- Keeps dust and splashes (IP54) out between a robot joint's housing and its plastic cap.
- The housing is a Ø91 barrel cut off at 12° to square, so its rim is an ellipse.
- Datum: the joint's axis. The rim's inner edge lies 43.6 mm from it on the high side, 43.4 at the flanks and 43.2 on the low side, measured square to the axis.
- The cap surrounds the seal at Ø91.1 and stops 2.15 mm from the rim, measured square to it. Three M3 screws hold the cap, whose height is fixed by metal posts.
- The cap comes off at each service and must seal again.
- 6,000 a year.

The gap is fixed by posts, so the seal must be soft enough to fill it without bowing the plastic cap between its three screws. Closed-cell foam does that. At 3 mm thick it is squeezed to 2.15 mm, by 28%.

It is a flat shape, so it is die-cut from self-adhesive sheet. Stuck to the cap, it comes away with it at service and goes back in the same place.

A round ring would not follow the sloping cut. The outline is an ellipse of 93.0 x 91 mm, which is the Ø91 barrel stretched by 1 / cos 12°. The hole is a similar ellipse, 2.2 mm in from the edge at the flanks. It is shifted 0.3 mm toward the high side, because the housing's wall is thinnest there. The foam so stays on the rim where there is least of it.

The model, in FreeCAD:

```python
"""Large gasket. Its underside, z = 0, lies on the housing's sloping rim. The joint's axis passes through the origin, 12 degrees off z, and +x points to the rim's high side."""

import math
import FreeCAD as App
import Part
from FreeCAD import Vector

RIM_SLOPE = 12
GASKET = 3
GASKET_WIDTH = 2.2
GASKET_OFFSET = 0.3

barrel = 45.5


def tan(degrees):
    return math.tan(math.radians(degrees))


def elliptic_cylinder(center, major, minor, height):
    edge = Part.Ellipse(center, major, minor).toShape()
    return Part.Face(Part.Wire([edge])).extrude(Vector(0, 0, height))


stretch = math.hypot(1, tan(RIM_SLOPE))
piece = elliptic_cylinder(Vector(0, 0, 0), barrel * stretch, barrel, GASKET)
# the drafted rim is narrowest where it is highest
piece = piece.cut(elliptic_cylinder(Vector(GASKET_OFFSET, 0, 0), (barrel - GASKET_WIDTH) * stretch, barrel - GASKET_WIDTH, GASKET))

result = piece
Part.show(result)
```
